A drone's two tail panels rise at 35° to each side, and their carbon spars, 7.9 mm in diameter, end inside the rear fuselage. This part connects them. The spar axes meet at an apex on the centreline, and each spar starts 20 mm out from it; from 55 mm outward a stub on the fuselage holds the spar. A foam former, 6 mm thick and in the plane of the spars, has its underside 37 mm above the apex. Below that height, openings for the stubs lead out through the foam at each side. At 22 m/s each panel can lift about 14 N, acting 150 mm beyond the 55 mm point. The aircraft works outdoors between -10 and 50 °C, and 200 are built a year.

Each panel brings 14 x 0.15 = 2.1 N m to the joint. When both lift together, most of this should pass from spar to spar and not into foam.

Two sleeves, 12 mm outside and 8.2 mm in the bore, follow the spars at 35°. The bores start 19 mm from the apex, so each spar slides in over 35 mm and the middle stays solid.

A 4 mm web fills the V between the sleeves. On the centreline it is 33 mm high: 2,100 / (4 x 33² / 6) = 3 MPa, low for nylon. Its top edge lies 37 mm above the apex, against the underside of the former, and runs 41 mm to each side, as far as the sleeves. Glued along this edge, it passes part of any unequal panel load into the former; the stubs pass the rest into the fuselage.

Angled blind bores joined by a web are awkward to mill or mould. Powder-printed PA12 gives them in one piece, with both angles fixed by the file.

CAD program (CadQuery, mm):

```python
"""Tail joiner. Ties the two tail spars together inside the fuselage.

The apex of the spar axes lies at (0, 598, 0); z is up.
"""

import math
import cadquery as cq

BORE_PLAY = 0.2
TAIL_Z, TAIL_ANGLE = 168, 35
TAIL_JOINT = 95
STUB_WINDOW_TOP = 205
JOINER_X = 55
TAIL_SPAR_Y, TAIL_SPAR_D, TAIL_SPAR_X = 598, 8, (20, 270)


def tail_sleeve(d, x0, x1):
    angle = math.radians(TAIL_ANGLE)
    spar = cq.Plane(
        origin=(0, TAIL_SPAR_Y, 0),
        xDir=(0, 1, 0),
        normal=(math.cos(angle), 0, math.sin(angle)),
    )
    return cq.Workplane(spar).workplane(offset=x0).circle(d / 2).extrude(x1 - x0)


height = STUB_WINDOW_TOP - TAIL_Z
reach = (height - 6) / math.tan(math.radians(TAIL_ANGLE)) - 3

web = (
    cq.Workplane("XZ", origin=(0, TAIL_SPAR_Y, 0))
    .polyline([(0, 4), (reach, height - 4), (reach, height), (0, height)])
    .close()
    .extrude(2, both=True)
)
beyond_middle = cq.Workplane("XY", origin=(0, TAIL_SPAR_Y, 0)).box(
    100, 100, 200, centered=(False, True, True)
)
half = (
    web.union(tail_sleeve(TAIL_SPAR_D + 4, -5, JOINER_X))
    .cut(tail_sleeve(TAIL_SPAR_D + BORE_PLAY, TAIL_SPAR_X[0] - 1, TAIL_JOINT))
    .intersect(beyond_middle)
)

result = half.mirror("YZ", union=True)
```
